A worker's lifeline hooks to this post, which stands on the front face of a 38.1 mm square steel tube with 4.8 mm corners. Taking the tube's top as datum, the hook's hole needs 75 mm clear below it for a gloved hand. Hooks have noses up to 22 mm across and gates that open 19 mm. The pull is forward, square to the tube's front. At 0.5 kN the post must stay straight; before 2 kN it must bend plainly, to show that a fall has happened; at 22.2 kN it must still hold. It works outdoors, and 6,000 are needed a year.

A post that bends early and still holds 22.2 kN has to fold into line and work in tension, so I use flat S355 strip, 50.8 mm wide. The eye's centre is 96.5 mm above the tube. At 4.8 mm thick the strip yields at 355 x 195 / 96.5 = 0.72 kN and folds at 1.08 kN. A hook at its very top lowers the yield to 0.55 kN. At 3.2 mm it would yield at 0.32 kN.

The 27 mm eye passes the hook's nose, and the 15 mm rim above it fits the gate. The steel beside the eye carries 22,200 / (23.8 x 4.8) = 194 MPa. Below the eye 83 mm is clear.

The strip is 157 mm long, so it laps the tube by 32 mm and leaves 6 mm, mostly rounded corner, for a weld bead. Each blank is pierced, notched and cropped from strip of its own width, then tumbled to smooth the eye. Bare S355 rusts outdoors, so post and tube are powder-coated together after welding.

CAD program (CadQuery, mm):

```python
"""The post, lying on its back: X runs up it from its lower end, 32 mm below the tube's top, and Z = 0 is the face against the tube."""

import cadquery as cq

STRIP_W = 50.8
STEM_T = 4.8
STEM_L = 157
STEM_CLIP = 12.7
EYE_D = 27
EYE_DROP = 28.5

result = (
    cq.Workplane("XY")
    .box(STEM_L, STRIP_W, STEM_T, centered=(False, True, False))
    .edges("|Z and >X")
    .chamfer(STEM_CLIP)
    .cut(
        cq.Workplane("XY")
        .center(STEM_L - EYE_DROP, 0)
        .circle(EYE_D / 2)
        .extrude(STEM_T)
    )
)
```
